This link joins a 25 kg robot's shoulder and elbow, on one side only. Its weight loads the shoulder drive directly. Datum: shoulder axis, z up the arm, x forward; heights count outward from the robot's middle plane, to its right (−y).

- Shoulder: 156 mm reducer output at height 99, twelve M12 on 110, 10 mm dowel at radius 68.
- Elbow, z 760: 130 mm output at height 99, six M12 at radius 44 in two groups at 35° pitch, 10 mm dowel at radius 48.
- Both are greased through the arm, on their axes.
- Mastering gauge: a 5 mm hole, 7 deep, at height 122 at each joint, in the front edge at z 0 and in the rear edge at z 760.
- Two 30 mm stop pins, pressed 45 mm deep from height 95, at x −41, z 165 and x 20, z 618. Worst blow 67 kN.
- Outside: 40 mm conduit, centre height 211; saddles at z 250 and 490, two M5 68 apart. Sheet cover at height 236, four M8 on 92 × 255 about z 322.

Peak torque is 3060 N m at the shoulder, 1030 at the elbow. Coolant splash; 400 a year.

Low weight with bending and twist together calls for a closed box in aluminium. At 400 a year that is a cored sand casting in A356, heat treated to T6 and milled from both sides.

Between the hubs the arm is 152 mm wide. The box lies between heights 116 and 188, with 9 mm faces and 11 mm sides. Counting the box alone, 3060 N m gives 3060 × 10³ × 76 / (11.2 × 10⁶) = 21 MPa. The 67 kN blow on the shoulder's pin, 170 mm from the axis, brings up to 11.4 kN m and so 77 MPa, about half of the 165 MPa at which sand-cast A356-T6 yields. So stiffness sets the walls. Ribs rise to 240 on both sides and form a channel that shelters the conduit. Two 50 × 70 mm windows in the channel's floor support the core and let its sand out.

Under the M12 heads 20 mm of metal remains, on seats wide enough for 24 mm washers. The output seats are bored 0.2 mm over size, so that output and dowel go in together. Each pin has a 58 mm boss, and round the shoulder's pin the box stays solid. An M10 × 1 port on each axis takes grease.

The part in build123d (millimetres):

```python
"""Lower arm."""

import math
from bisect import bisect
from dataclasses import dataclass
from functools import cache
from itertools import accumulate
from build123d import *

ARM_LENGTH = 760  # J2 to J3
STOCK = 3  # machining allowance on castings
DRAFT = 1.5
LEAD = 0.8  # lead-in chamfer of seats and spigots
WIDE_SEAT = 0.2  # added to the bore of a seat for a reducer's output, so that the output and the dowel beside it go in together
POINT, JIG_POINT = 140, 118  # drill point angles
PITCH = {3: 0.5, 4: 0.7, 5: 0.8, 6: 1, 8: 1.25, 10: 1.5, 12: 1.75, 16: 2}
CLEAR = {3: 3.4, 4: 4.5, 5: 5.5, 6: 6.6, 8: 9, 10: 11, 12: 13.5}
DOWEL_GRIP = {4: 0.02, 5: 0.02, 6: 0.02, 10: 0.03}  # the stock reamer's undersize in the hole that a dowel is pressed into
CENTRE = ((0, 0),)


def face(way, x=0, y=0, z=0):
    """The plane through x, y, z that looks along way."""
    normal = [(1 if way[0] == "+" else -1) * (axis == way[1]) for axis in "XYZ"]
    return Plane((x, y, z), x_dir=(0, 1, 0) if way[1] == "X" else (1, 0, 0), z_dir=normal)


def polar(radius, angle):
    return radius * math.cos(math.radians(angle)), radius * math.sin(math.radians(angle))


def circle_of(d, count, start=0):
    return [polar(d / 2, start + 360 * k / count) for k in range(count)]


def corners(w, h, x=0, y=0):
    return [(x + i * w / 2, y + j * h / 2) for i, j in ((1, 1), (-1, 1), (-1, -1), (1, -1))]


def outline(points):
    """A polygon of corners (x, y) or (x, y, radius)."""
    with BuildSketch() as sketch:
        with BuildLine():
            Polyline([p[:2] for p in points], close=True)
        make_face()
        for x, y, radius in (p for p in points if len(p) > 2):
            fillet(sketch.vertices().sort_by_distance((x, y, 0))[0], radius)
    flat = sketch.face()
    return flat if flat.normal_at().Z > 0 else -flat


def oblong(w, h, radius, x=0, y=0):
    """A rectangle with round corners, or with round ends if the radius is half its height."""
    with BuildSketch() as sketch:
        with Locations((x, y)):
            SlotOverall(w, h) if radius == h / 2 else RectangleRounded(w, h, radius)
    return sketch.face()


def disc(d, x=0, y=0):
    with BuildSketch() as sketch:
        with Locations((x, y)):
            Circle(d / 2)
    return sketch.face()


def turned(profile, plane=Plane.XY):
    """A profile of (radius, height) or (radius, height, fillet), revolved about the plane's normal."""
    return Solid.revolve(plane * (Plane.XZ * outline(profile)), 360, Axis(plane.origin, plane.z_dir))


def drafted(parting, sketch, above, below=0, edge=0, taper=DRAFT):
    """A sketch on the parting plane, drawn out to each side with draft, its far edges rounded."""
    with BuildPart() as block:
        for height in (above, -below):
            if height:
                extrude(parting * sketch, height, taper=taper)
                if edge:
                    fillet(block.faces().sort_by(Axis(parting.origin, parting.z_dir))[-1 if height > 0 else 0].edges(), edge)
    return block.part


@dataclass
class Feature:
    plane: Plane  # looks out of the piece, at the tool

    def places(self, lift=0):
        return [Location(self.plane) * Pos(x, y, lift) for x, y in self.spots]

    def solids(self):
        tool = self.tool()
        return [tool.moved(place) for place in self.places()]


@dataclass
class Bore(Feature):
    """A round seat with a flat floor and a lead-in; above: how far cast metal is cleared over its mouth."""
    d: float
    depth: float
    lead: float = LEAD
    above: float = 0
    spots: tuple = CENTRE

    def tool(self):
        r = self.d / 2
        mouth = [(r, -self.lead), (r + self.lead, 0), (0, 0)] if self.lead else [(r, self.above), (0, self.above)]
        return turned([(0, -self.depth), (r, -self.depth), *mouth])


@dataclass
class Flat(Feature):
    """A milled face on the plane, w by h with round corners; above: how far metal is cleared over it."""
    w: float
    h: float
    radius: float
    above: float
    spots: tuple = CENTRE

    def tool(self):
        return Solid.extrude(oblong(self.w, self.h, self.radius), (0, 0, self.above))


@dataclass
class Holes(Feature):
    """Holes that end in a drill's point; kind: "drill" or "ream", "jig" or "jig ream" for a twist drill's point, or "flat" for a flat floor."""
    spots: list
    d: float
    depth: float
    kind: str = "drill"
    above: float = 0

    def tool(self):
        r = self.d / 2
        point = 0 if self.kind == "flat" else r / math.tan(math.radians((JIG_POINT if "jig" in self.kind else POINT) / 2))
        return turned([(0, -self.depth - point), (r, -self.depth), (r, self.above), (0, self.above)])


@dataclass
class Tapped(Feature):
    """Tapped holes, drawn at the major diameter, with the tap drill's hole below them."""
    spots: list
    d: float
    depth: float
    fine: float = 0

    @property
    def pitch(self):
        return self.fine or PITCH[self.d]

    @property
    def drill(self):
        return round(self.d - self.pitch + 0.01, 1)

    @property
    def drill_depth(self):
        return self.depth + math.ceil(2 * self.pitch)

    def tool(self):
        r, low = self.drill / 2, -self.drill_depth
        return turned([(0, low - r / math.tan(math.radians(POINT / 2))), (r, low), (r, -self.depth), (self.d / 2, -self.depth), (self.d / 2, 0), (0, 0)])

    def threads(self):
        return [{"male": False, "d": self.d, "pitch": self.pitch, "from": list(a.position), "to": list(b.position)} for a, b in zip(self.places(), self.places(-self.depth))]


@dataclass(frozen=True)
class Dowels:
    """Hardened pins, ISO 8734, that clock a link; half of each is pressed into the link."""
    d: float
    length: float
    spots: tuple

    def holes(self, plane, kind="ream"):
        return Holes(plane, self.spots, self.d - DOWEL_GRIP[self.d], self.length / 2 + 1.5, kind)

    def mates(self, plane, play=0, kind="ream"):
        """The holes in the face that looks at the link."""
        return Holes(plane, [(x, -y) for x, y in self.spots], self.d + play, self.length / 2 + 1.5, kind)


def zero_hole(plane):
    """One of the two holes across a joint that the mastering gauge's pins enter when the axis is at zero"""
    return Holes(plane, CENTRE, 5, 7, "jig ream")


def cut(*features):
    """Takes features out of the piece that is being built."""
    add([solid for feature in features for solid in feature.solids()], mode=Mode.SUBTRACT)


def arm_section(x, y0, y1, z0, z1, n, mid, slope, side):
    """The outline across X at x: y0 to y1 wide at height mid, z0 to z1 high. n: 2 an ellipse, 3 full, 6 nearly square; (above, below) if they differ. Both halves lean in from mid by slope, the draft."""
    y, half, edges = (y0 + y1) / 2, (y1 - y0) / 2, []
    for high, power in zip((z1 - mid, z0 - mid), n if isinstance(n, tuple) else (n, n)):
        if abs(high) < 1e-6:
            edges.append(Edge.make_line((x, y1, mid), (x, y0, mid)))
            continue
        lean = min(slope * abs(high), 0.6 * half)
        turns = [k * math.pi / 400 for k in range(401)]
        rise = [abs(math.sin(t)) ** (2 / power) if 0 < k < 400 else 0 for k, t in enumerate(turns)]
        fine = [Vector(x, y + (half - lean * r) * math.copysign(abs(math.cos(t)) ** (2 / power), math.cos(t)), mid + high * r) for t, r in zip(turns, rise)]
        run = [0, *accumulate((b - a).length for a, b in zip(fine, fine[1:]))]
        spots = [(bisect(run, s := run[-1] * k / 12) - 1, s) for k in range(1, 12)]
        points = [fine[0], *(fine[i] + (fine[i + 1] - fine[i]) * ((s - run[i]) / (run[i + 1] - run[i])) for i, s in spots), fine[-1]]
        ways = [Vector(0, -lean, way * high).normalized() * (run[-1] / 12) for way in (1, -1)]
        edges.append(Edge.make_spline(points, ways, parameters=list(range(13)), scale=False))
    return Wire([edges[side < 0], Edge.make_line((x, y0, mid), (x, y1, mid))] if side else edges)


def rounded(s, depth, how):
    """Rows that close the end s over depth: a "dome", a barrel about "y" or "z" (which narrows at its tip, for draft), or "flat" with an edge of that radius."""
    x, y0, y1, z0, z1, n, mid = s
    y, out = (y0 + y1) / 2, []
    for f in (0.12, 0.2, 0.3, 0.4, 0.5, 0.6, 0.7, 0.8, 0.87, 0.93, 0.97, 0.99, 1):
        fy, fz = {"dome": (f, f), "y": (1, f), "z": (f, 1 - (1 - f) ** 4 * 1.3), "flat": (1, 1)}[how]
        edge = abs(depth) * (1 - f) * (how == "flat")
        out.append((x + depth * (1 - math.sqrt(1 - f * f)), y + (y0 - y) * fy + edge, y + (y1 - y) * fy - edge, mid + (z0 - mid) * fz + edge, mid + (z1 - mid) * fz - edge, n, mid))
    return out


def even(rows):
    """Rows at even steps, on curves that pass through the given ones and never overshoot them: a loft through uneven sections bulges."""
    flat = [(*r[:5], *(r[5] if isinstance(r[5], tuple) else (r[5], r[5])), r[6]) for r in rows]
    steps = [math.hypot(b[0] - a[0], max(abs(v - u) for u, v in zip(a[1:5], b[1:5]))) for a, b in zip(flat, flat[1:])]
    rates = [[(v - u) / h for u, v in zip(a, b)] for a, b, h in zip(flat, flat[1:], steps)]
    slopes = [rates[0], *([2 * p * q / (p + q) if p * q > 0 else 0 for p, q in zip(a, b)] for a, b in zip(rates, rates[1:])), rates[-1]]
    out, count = [], min(max(round(sum(steps) / 15), 20), 40)
    for i in range(count):
        s, k = i * sum(steps) / (count - 1), 0
        while k < len(steps) - 1 and s > steps[k]:
            s, k = s - steps[k], k + 1
        t, h = s / steps[k], steps[k]
        r = [(1 + 2 * t) * (1 - t) ** 2 * a + t * (1 - t) ** 2 * h * p + t * t * (3 - 2 * t) * b + t * t * (t - 1) * h * q for a, b, p, q in zip(flat[k], flat[k + 1], slopes[k], slopes[k + 1])]
        out.append((*r[:5], (r[5], r[6]), r[7]))
    return out


def laid(rows, wall, start, end, past):
    rows = [(*r[:5], r[5] if len(r) > 5 else 2.5, r[6] if len(r) > 6 else (r[3] + r[4]) / 2) for r in rows]
    if wall:
        slope = lambda k, i: (rows[min(k + 1, len(rows) - 1)][i] - rows[max(k - 1, 0)][i]) / (rows[min(k + 1, len(rows) - 1)][0] - rows[max(k - 1, 0)][0])
        rows = [(r[0], *(r[i] + wall * math.hypot(1, slope(k, i)) * (1 if i % 2 else -1) for i in range(1, 5)), *r[5:]) for k, r in enumerate(rows)]
    for way, how in ((1, start), (-1, end)):
        first, rest = (rows[0], rows[1:]) if way > 0 else (rows[-1], rows[-2::-1])
        first = (first[0] + way * (wall if how else -past * bool(wall)), *first[1:])
        rows = ((rounded(first, way * max(how[0] - wall, 1), how[1]) if how else [first]) + rest)[::way]
    return even(rows)


def lofted(rows, wall=0.0, start=None, end=None, side=0, past=1.0, draft=1.5, at=Plane.XY):
    """A smooth solid along X through rows (x, y0, y1, z0, z1, n, mid); n and mid may be left off; mid = z0 (a flat bottom) is for solid bodies with square or dome ends only.
    start, end: (depth, "dome", "y", "z" or "flat") closes that end inside the first or last x, round or with an edge radius, and the next row lies further in than depth; None cuts it square and leaves it open.
    With wall: the room inside, which runs past an open end. side: 1 or -1 gives only what lies above or below mid; a room then reaches 1 past it, so that a half shell is the one less the other. at: where X, Y and Z lie."""
    rows = [(*r[:6], r[6] - side * bool(wall)) for r in laid(rows, wall, start, end, past)]
    near = [(rows[max(k - 1, 0)], rows[min(k + 1, len(rows) - 1)]) for k in range(len(rows))]
    steep = [min(math.hypot(1, max(abs(b[1] - a[1]), abs(b[2] - a[2])) / (b[0] - a[0])), 4) for a, b in near]
    return Solid.make_loft([at * arm_section(*r, math.tan(math.radians(draft)) * s, side) for r, s in zip(rows, steep)])


@dataclass(frozen=True)
class Reducer:
    """A flanged reducer, measured from the flange's seat: the pilot lies below it, the flange above."""
    name: str
    ratio: float
    flange_d: float
    flange: float
    pcd: float
    count: int
    screw: int
    pilot: float
    pilot_h: float
    nose: float
    nose_h: float
    output: float
    output_h: float
    output_spots: tuple
    output_screw: int
    dowels: Dowels
    hub: float  # the input's diameter
    grams: tuple  # case, output, input

    @property
    def spots(self):
        return circle_of(self.pcd, self.count, 180 / self.count)

    @property
    def holes(self):
        return Holes(face("+Z", z=self.flange), self.spots, CLEAR[self.screw], self.flange, "flat")

    @property
    def output_threads(self):
        return Tapped(face("+Z" if self.output_h > 0 else "-Z", z=self.output_h), self.output_spots, self.output_screw, 2 * self.output_screw - 1)


J3_BOLTS = tuple(polar(44, side + turn) for side in (90, 270) for turn in (-35, 0, 35))  # two groups of three
J2_REDUCER = Reducer("cycloidal reducer, unit 125, 121 to 1, 1225 N m, with main bearings and seals", 121, 221, 22, 202, 16, 10, 182, 30, 180, 36, 156, 44,
                     tuple(circle_of(110, 12, 15)), 12, Dowels(10, 30, (polar(68, 0),)), 45, (5400, 8500, 600))
J3_REDUCER = Reducer("cycloidal reducer, unit 60, 121 to 1, 600 N m, with main bearings and seals", 121, 183, 18, 166, 16, 8, 148, 24, 150, 31, 130, 37,
                     J3_BOLTS, 12, Dowels(10, 30, (polar(48, 0),)), 35, (3500, 4900, 400))
PLUG_D, PLUG_PITCH = 10, 1  # grease plugs, DIN 906
PIN_D = 30
PIN_SEAT = 45


def grease_port(plane, spots, depth):
    return Tapped(plane, spots, PLUG_D, depth, PLUG_PITCH)


JOINT_Y = -95  # the lower arm's two joint faces
OUTPUT_Y = JOINT_Y - 4  # the faces of the J2 and J3 outputs
J2_STOP_R = 170
J2_PIN_ANGLE = -14
ARM_PARTING = 128  # out from the middle plane, like all heights of the arm
J2_HUB_R, J3_HUB_R, HUB_FLOOR = 128, 92, 131
ARM_FRAME = Plane((0, 0, 0), x_dir=(0, 0, 1), z_dir=(0, -1, 0))
ARM_ROWS = [(-J2_HUB_R, J2_HUB_R, 101, 156, 3.5), (25, 126, 101, 172, 3.5), (60, 114, 101, 191, 3.7), (100, 98, 102, 218, 5), (150, 83, 106, 237, 7), (210, 77, 113, 240, 9), (350, 76, 116, 240, 9),
            (510, 76, 115, 240, 9), (590, 77, 109, 214, 8), (660, 80, 102, 182, 7), (715, 87, 101, 162, 6), (ARM_LENGTH + J3_HUB_R, J3_HUB_R, 101, 155, 6)]
ARM_ROOM_ROWS = [(128, 62, 115, 150), (175, 66, 119, 178), (350, 65, 125, 179), (535, 65, 122, 179), (582, 62, 119, 165)]
CHANNEL_W, CHANNEL_FLOOR = 114, 188
CHANNEL_SIDE = [(-90, 141), (-60, HUB_FLOOR), (78, HUB_FLOOR), (150, CHANNEL_FLOOR), (560, CHANNEL_FLOOR), (655, HUB_FLOOR + 8), (ARM_LENGTH - 30, HUB_FLOOR + 6)]  # its floor, from the side
COVER_SEAT, COVER_SPOTS = 236, corners(92, 255, 0, 322)
SADDLE_SEAT, SADDLE_AT, SADDLE_SPAN = 191, (250, 490), 68
ARM_WINDOWS, ARM_WINDOW = (195, 400), (50, 70)
J3_STOP_R, J3_PIN_ANGLE, ARM_BOLT_SEAT, ARM_WASHER = 143, 8, 119, (24, 13, 2.5)
J3_PIN_X, J3_PIN_DROP = polar(J3_STOP_R, 90 - J3_PIN_ANGLE)
PIN_SPOTS, PIN_BOSS = [polar(J2_STOP_R, J2_PIN_ANGLE - 90), (J3_PIN_X, J3_PIN_DROP - ARM_LENGTH)], 58


def outward(height, along=0):
    return face("-Y", 0, -height, along)


arm_j2_face = Bore(face("+Y", y=JOINT_Y), 2 * J2_HUB_R, 0, 0, STOCK)
arm_j3_face = Bore(face("+Y", 0, JOINT_Y, ARM_LENGTH), 2 * J3_HUB_R, 0, 0, STOCK)
arm_j2_seat = Bore(arm_j2_face.plane, J2_REDUCER.output + WIDE_SEAT, JOINT_Y - OUTPUT_Y)
arm_j3_seat = Bore(arm_j3_face.plane, J3_REDUCER.output + WIDE_SEAT, JOINT_Y - OUTPUT_Y)
arm_pin_faces = Bore(arm_j2_face.plane, PIN_BOSS + 4, 0, 0, STOCK, PIN_SPOTS)
arm_pin_seats = Bore(arm_j2_face.plane, PIN_D, PIN_SEAT, spots=PIN_SPOTS)
arm_j2_dowels = J2_REDUCER.dowels.holes(face("+Y", y=OUTPUT_Y))
arm_j3_dowels = J3_REDUCER.dowels.holes(face("+Y", 0, OUTPUT_Y, ARM_LENGTH))
arm_zeros = [zero_hole(face("+X", J2_HUB_R, -ARM_PARTING + 6)), zero_hole(face("-X", -J3_HUB_R, -ARM_PARTING + 6, ARM_LENGTH))]
arm_j2_holes = Holes(outward(ARM_BOLT_SEAT), J2_REDUCER.output_spots, CLEAR[12], 21)
arm_j3_holes = Holes(outward(ARM_BOLT_SEAT, ARM_LENGTH), J3_BOLTS, CLEAR[12], 21)
arm_j2_sinks = Holes(arm_j2_holes.plane, arm_j2_holes.spots, ARM_WASHER[0] + 1, 0, "flat", 72)
arm_j3_sinks = Holes(arm_j3_holes.plane, J3_BOLTS, ARM_WASHER[0] + 1, 0, "flat", 18)
arm_boss_faces = Bore(outward(HUB_FLOOR + 3), 44, 0, 0, STOCK, [(0, 0), (0, ARM_LENGTH)])
arm_grease = grease_port(arm_boss_faces.plane, arm_boss_faces.spots, 33)
arm_grease_wells = Holes(face("+Y", y=JOINT_Y + STOCK), [(0, 0), (0, -ARM_LENGTH)], 16, 11, "jig")
arm_cover_seats = Bore(outward(COVER_SEAT), 40, 0, 0, 6, COVER_SPOTS)
arm_cover_threads = Tapped(arm_cover_seats.plane, COVER_SPOTS, 8, 17)
arm_saddle_seats = Flat(outward(SADDLE_SEAT), 98, 28, 14, STOCK, [(0, z) for z in SADDLE_AT])
arm_saddle_threads = Tapped(arm_saddle_seats.plane, [(side * SADDLE_SPAN / 2, z) for z in SADDLE_AT for side in (-1, 1)], 5, 18)


@cache
def arm_body():
    rows = [(z, -half, half, inner, outer, (n, 5), ARM_PARTING) for z, half, inner, outer, n in ARM_ROWS]
    inward, top = face("+Y", y=2 - ARM_PARTING), 250
    with BuildPart() as channel:
        extrude(Plane.YZ * outline([*((-height, z) for z, height in CHANNEL_SIDE), (-top, CHANNEL_SIDE[-1][0]), (-top, CHANNEL_SIDE[0][0])]), CHANNEL_W, both=True)
        add(drafted(outward(top + 1), oblong(CHANNEL_W + 8, ARM_LENGTH + 50, 50, 0, ARM_LENGTH / 2 - 60), 0, top - 120, taper=2), mode=Mode.INTERSECT)
    with BuildPart() as arm:
        add(lofted(rows, start=(J2_HUB_R, "z"), end=(J3_HUB_R, "z"), draft=2.5, at=ARM_FRAME))
        add(turned([(0, HUB_FLOOR), (70, HUB_FLOOR, 4), (74, 200), (0, 200)], outward(0, ARM_LENGTH)), mode=Mode.SUBTRACT)  # the round recess of the elbow hub
        add(channel.part, mode=Mode.SUBTRACT)
        bosses = [disc(2 * J2_HUB_R - 16), disc(2 * J3_HUB_R - 14, 0, -ARM_LENGTH), *(disc(PIN_BOSS, *spot) for spot in PIN_SPOTS)]
        add([drafted(inward, boss, ARM_PARTING - 2 + JOINT_Y + STOCK, taper=2) for boss in bosses])
        add([drafted(outward(-JOINT_Y - STOCK - 1), disc(PIN_D - 2 * STOCK, x, -z), ARM_PARTING + JOINT_Y + STOCK, edge=3, taper=2) for x, z in PIN_SPOTS], mode=Mode.SUBTRACT)  # the stop pins' seats, as cast
        for turn in (0, 180):  # pockets that lighten the J2 hub
            with BuildSketch() as kidney:
                SlotArc(Edge.make_circle(99, Plane.XY, turn - 35, turn + 35), 28)
            add(drafted(outward(-JOINT_Y - STOCK - 1), kidney.face(), ARM_PARTING + JOINT_Y + STOCK, edge=5, taper=4), mode=Mode.SUBTRACT)
        add([drafted(outward(HUB_FLOOR - 2), disc(38, *spot), 5 + STOCK, taper=5) for spot in arm_boss_faces.spots])
        add([drafted(outward(CHANNEL_FLOOR - 2), disc(34, x + math.copysign(2, x), z), COVER_SEAT + STOCK - CHANNEL_FLOOR + 2, taper=2) for x, z in COVER_SPOTS])
        add([drafted(outward(CHANNEL_FLOOR - 2), oblong(92, 22, 11, 0, z), SADDLE_SEAT + STOCK - CHANNEL_FLOOR + 2, taper=5) for z in SADDLE_AT])
        add(drafted(outward(ARM_PARTING), oblong(30, 72, 5, 71, 640), 14, 20, edge=3, taper=3))  # pad on the front edge
    return arm.part


@cache
def arm_room():
    """The box section's hollow and its two core windows"""
    rows = [(z, -half, half, inner, outer, 4.5, (inner + outer) / 2) for z, half, inner, outer in ARM_ROOM_ROWS]
    with BuildPart() as room:
        add(lofted(rows, start=(10, "flat"), end=(10, "flat"), draft=0, at=ARM_FRAME))
        extrude(arm_j2_face.plane * oblong(2 * PIN_BOSS, 2 * PIN_BOSS, PIN_BOSS / 2, PIN_SPOTS[0][0] - PIN_BOSS / 2, PIN_SPOTS[0][1] + PIN_BOSS / 2), -100, mode=Mode.SUBTRACT)  # solid round the J2 stop pin
        add([Solid.extrude(outward(160) * oblong(*ARM_WINDOW, 20, 0, z), (0, 158 - CHANNEL_FLOOR, 0)) for z in ARM_WINDOWS])
    return room.part


def point(frame, x=0, y=0, z=0):
    return (frame * Pos(x, y, z)).position


with BuildPart() as arm:
    add(arm_body())
    add(arm_room(), mode=Mode.SUBTRACT)
    cut(arm_j2_face, arm_j3_face, arm_boss_faces, arm_cover_seats, arm_saddle_seats, arm_j2_sinks, arm_j3_sinks)
    cut(arm_j2_seat, arm_j3_seat, arm_pin_faces)
    cut(arm_grease_wells, arm_pin_seats)
    cut(arm_j2_dowels, arm_j3_dowels, *arm_zeros, arm_j2_holes, arm_j3_holes, arm_grease, arm_cover_threads, arm_saddle_threads)

result = arm.part
```
